A granule spreader has a box of electronics and gears on the side of its round barrel. This piece seals the box under its flat lid.

Millimetres from the barrel's axis:
- The box's rim follows a rectangle from x = -58 to 81 and y = 26 to 108, with 6 mm corners. The part with x below 0 and y below 40 is missing. An ear at x = -55 to -45 reaches y = 117.
- The barrel, 65 in radius, rises through the lid's plane and cuts into that outline. The lid ends 0.2 from it. Both rooms are open right up to the barrel, with no rim under the lid there.
- A wall 3 thick, near x = 18, parts the dry electronics from the gears, whose side is open to damp. Walls are about 2.4 thick elsewhere.
- Five screws at (-52, 54), (74.5, 32.5), (74.5, 101.5), (23, 101.5) and (-50, 112) pass through round stops of 6.5 diameter. The stops hold the lid 2 above the rim.
- Rain, dust and washing down.
- 120 a year.

The gap is fixed at 2 mm by the stops, so 3 mm foam is squeezed by a third however hard the screws are turned.

The gasket is a full sheet, not a frame. A frame on walls of 2.4 mm would be a limp strip, hard to lay and easy to shift. The sheet lies flat by itself, and it also presses on the wall between the two rooms, so damp from the gears doesn't reach the electronics over the top.

Its outline is that of the rim, with the ear. Towards the barrel it is cut to 64.2 mm radius, 0.8 less than the barrel, to press on that wall too and close the gap beside the lid. Laid in loose, it doesn't seal there against washing down: no rim lies under that edge, and 0.8 mm over a free width of about 41 mm squeezes the foam by only 2%, so the edge can sag into the box. The sheet therefore has an adhesive back and is stuck to the lid's underside before the lid goes on, with the outer edges flush. At the barrel its edge stands 1 mm past the lid's, so that the squeeze stays at the edge. Five 6.5 mm holes fit round the stops and locate it.

It is laser-cut from foam sheet with an adhesive back.

CAD program (CadQuery, mm):

```python
"""Drive box gasket."""

import cadquery as cq

SEAL_T = 3
HOUSING_R = 65
DRIVE_BOX = (-58, 81, 26, 108)  # x0, x1, y0, y1
DRIVE_BOX_R = 6
BOX_SCREWS = [(-52, 54), (74.5, 32.5), (74.5, 101.5), (23, 101.5), (-50, 112)]
BOX_EAR = [(-55, 100), (-45, 100), (-45, 114.5), (-47.5, 117), (-52.5, 117), (-55, 114.5)]
BUS_STOP_D = 6.5

thickness = SEAL_T
barrel_r = HOUSING_R - 0.8  # 1 mm past the lid's edge; the sheet's adhesive back holds it to the lid
screw_hole = BUS_STOP_D

x0, x1, y0, y1 = DRIVE_BOX

ear = cq.Workplane("XY").polyline(BOX_EAR).close().extrude(thickness)
corner = cq.Workplane("XY").box(-x0, 40, thickness, centered=False).translate((x0, 0, 0))
barrel = cq.Workplane("XY").circle(barrel_r).extrude(thickness)
screws = cq.Workplane("XY").pushPoints(BOX_SCREWS).circle(screw_hole / 2).extrude(thickness)

cover = (
    cq.Workplane("XY")
    .box(x1 - x0, y1 - y0, thickness, centered=False)
    .edges("|Z")
    .fillet(DRIVE_BOX_R)
    .translate((x0, y0, 0))
    .union(ear)
    .cut(corner)
    .cut(barrel)
    .cut(screws)
)

result = cover
```
